Needed: the body of a small brushed motor, 20,000 a year. It closes the magnets' flux, 0.4 mWb a pole, and joins two Ø40 end caps that stand 84.5 mm apart between gaskets.

From the front face and the axis:
- Each cap has a Ø36.95 spigot that enters by 2.1 mm and must centre the can.
- Two M3 tie screws run the whole length, opposite each other at radius 16 mm, and clamp the caps.
- Two magnets are bonded inside from 22.3 to 74.3 mm: Ø35.3 outside, 110° wide, centred 90° from the screws.
- The brush holder lies from 7.2 to 12.8 mm; its corners reach radius 17.7 mm. A Ø3.85 peg on it, at radius 16.9 mm and 90° from the screws, spans 7.2 to 10.2 mm. It must set the can's angle, and so the magnets', to the brushes.

The outside stands in the rain.

The can is part of the magnetic circuit, so it must be steel and thick enough. Half of each pole's flux returns through each side: 0.2 mWb over 2.3 x 52 mm is 1.67 T, near the limit for mild steel. With Ø40 outside, the 2.3 mm wall gives a Ø35.4 bore, which fits the magnets and clears the tie screws by 0.2 mm.

Both ends are open, so precision steel tube is the natural start. The nearest stock size, 40 x 2.5 mm, has a Ø35 bore, too small for the magnets, so it is bored through to Ø35.4. It is faced to 84.5 mm and bored Ø37 for 6.2 mm at each end, to centre on the spigots. At the front it is bored Ø36 to a depth of 14 mm, since the brush holder's corners would otherwise all but touch.

A groove of Ø4, 11 mm long from the front face, takes the brush holder's peg. The magnets are bonded on a mandrel keyed to the same groove, so their angle to the brushes is set without adjustment. Paint protects the outside.

The model, in build123d:

```python
"""Motor can."""

from math import radians, tan
from build123d import *

CASE_R = 20  # outside, flush with the end caps
CAN_L = 84.5
CAN_BORE = 35.4  # the wall carries the magnets' flux at under 1.7 T, and clears the tie screws by 0.2
BRUSH_ROOM_D, BRUSH_ROOM_L = 36, 14  # the can is bored out round the brush gear, ahead of the magnets
CAN_SEAT_D = 37
CAN_SEAT_L = 6.2
KEY_AT = (0, 16.9)
KEYWAY_D = 4
KEYWAY_L = 11


def rounds(points, d, start, end, draft=0):
    """Round bosses or holes, d across at the start."""
    with BuildPart() as part:
        with Locations(*[Pos(x, y, start) * Rot(180 * (end < start), 0, 0) for x, y in points]):
            height = abs(end - start)
            if draft:
                Cone(d / 2, d / 2 - height * tan(radians(draft)), height, align=(Align.CENTER, Align.CENTER, Align.MIN))
            else:
                Cylinder(d / 2, height, align=(Align.CENTER, Align.CENTER, Align.MIN))
    return part.part


def half_section(*corners):
    """What is revolved about z: corners as (diameter, z)."""
    with BuildSketch(Plane.XZ) as sketch:
        with BuildLine():
            Polyline(*[(d / 2, z) for d, z in corners], close=True)
        make_face()
    return sketch.sketch


CAN_FRONT = [(CAN_SEAT_D, 0), (CAN_SEAT_D, CAN_SEAT_L), (BRUSH_ROOM_D, CAN_SEAT_L + 1), (BRUSH_ROOM_D, BRUSH_ROOM_L), (CAN_BORE, BRUSH_ROOM_L + BRUSH_ROOM_D - CAN_BORE)]
CAN_TAIL = [(CAN_SEAT_D, CAN_L), (CAN_SEAT_D, CAN_L - CAN_SEAT_L), (CAN_BORE, CAN_L - CAN_SEAT_L - CAN_SEAT_D + CAN_BORE)]

with BuildPart() as part:
    revolve(half_section((2 * CASE_R, 0), (2 * CASE_R, CAN_L), *CAN_TAIL, *reversed(CAN_FRONT)), Axis.Z)
    add(rounds([KEY_AT], KEYWAY_D, 0, KEYWAY_L), mode=Mode.SUBTRACT)

result = part.part
```
